Design the piece that closes the front end of a magnet track on a sliding steel bar. It dams the resin while the track is cast, then keeps the foil cover's leading edge from lifting.

Datum: the mouth of the cover, on the bar's face and centre line. The cover is a channel, 26.4 mm wide and 2.5 mm high inside, with 0.4 mm corner radii. The first magnet begins 6.1 mm inside the mouth. The bar has two M3 threads 4.5 mm in front of the mouth, 9 mm either side of the centre line.

Nothing may stand more than 2.8 mm above the bar's face. In normal travel the piece stays in front of the stator teeth, but when the bar presses its inner buffer fully, by 8 mm, the piece's inner end runs about 3 mm under the first tooth. It must not be drawn to the magnets. Loads are slight. 600 a year.

The cover's inside height sets the thickness: 2.5 mm sheet fills it. Aluminium 5052 is not magnetic, so the magnets do not pull at it when they are laid in. It is laser cut, countersunk in a jig and anodised black.

A tongue 25.6 mm wide enters the cover by 4 mm. That is the flat width between the cover's inner corner radii, so it seats without riding up on them. It gives the foil a surface to bond to, and leaves 2.1 mm before the first magnet for resin. It also leaves a gap of 0.4 mm at each side, through which resin would run out, so the piece does not dam it alone. The foil is therefore bonded with epoxy paste, spread thinly on the tongue's top and more than 0.4 mm thick on its sides. The paste fills both gaps, and sets before the resin is poured.

In front of the mouth the full width goes on for 3 mm, then two round ears of 4.4 mm radius carry the screws. The holes are countersunk to 6.72 mm, so M3 heads lie flush and stay within the 2.8 mm. The hollow between the ears has 2 mm radii.

The model, in CadQuery:

```python
"""Track end. It closes the cover's front end, which is bonded to its tongue.

The bar's face is x = 0, and x points away from it. The cover's mouth is at y = 63.5, and y points into the cover. The centre line is z = 0.
"""

import cadquery as cq

BOTH = (1, -1)
TAIL_R = 2
BAR_ROW = 9
TRACK_SCREW_Y = 59
MAGNET_T = 3
MAGNET_SINK = 0.5
TRACK_FROM = 63.5
TRACK_H = 27
FOIL_T = 0.3
FOIL_R = 0.4
TRACK_T = MAGNET_T - MAGNET_SINK
TRACK_END_R, TRACK_END_WAIST, TRACK_END_TONGUE = 4.4, 3, 4
TRACK_END_HOLES = [(TRACK_SCREW_Y, k * BAR_ROW) for k in BOTH]
TRACK_END_HOLE_D = 3.4
TRACK_END_SINK_D = 6.72

# Between the cover's corner radii; the paste that bonds the foil fills the gap at each side before the resin is poured
half = TRACK_H / 2 - FOIL_T - FOIL_R
waist_y = TRACK_FROM - TRACK_END_WAIST

ears = cq.Workplane("YZ").pushPoints(TRACK_END_HOLES).circle(TRACK_END_R).extrude(TRACK_T)
end = (
    cq.Workplane("XY", origin=(0, waist_y, 0))
    .box(TRACK_T, TRACK_END_WAIST + TRACK_END_TONGUE, 2 * half, centered=(False, False, True))
    .union(ears)
    # The inner corners, where the ears meet the waist
    .edges("|X")
    .edges(cq.selectors.BoxSelector((0, waist_y - 0.1, -BAR_ROW), (TRACK_T, waist_y + 0.1, BAR_ROW)))
    .fillet(TAIL_R)
    .faces(">X")
    .workplane(origin=(0, 0, 0))
    .pushPoints(TRACK_END_HOLES)
    .cskHole(TRACK_END_HOLE_D, TRACK_END_SINK_D, 90)
)

result = end
```
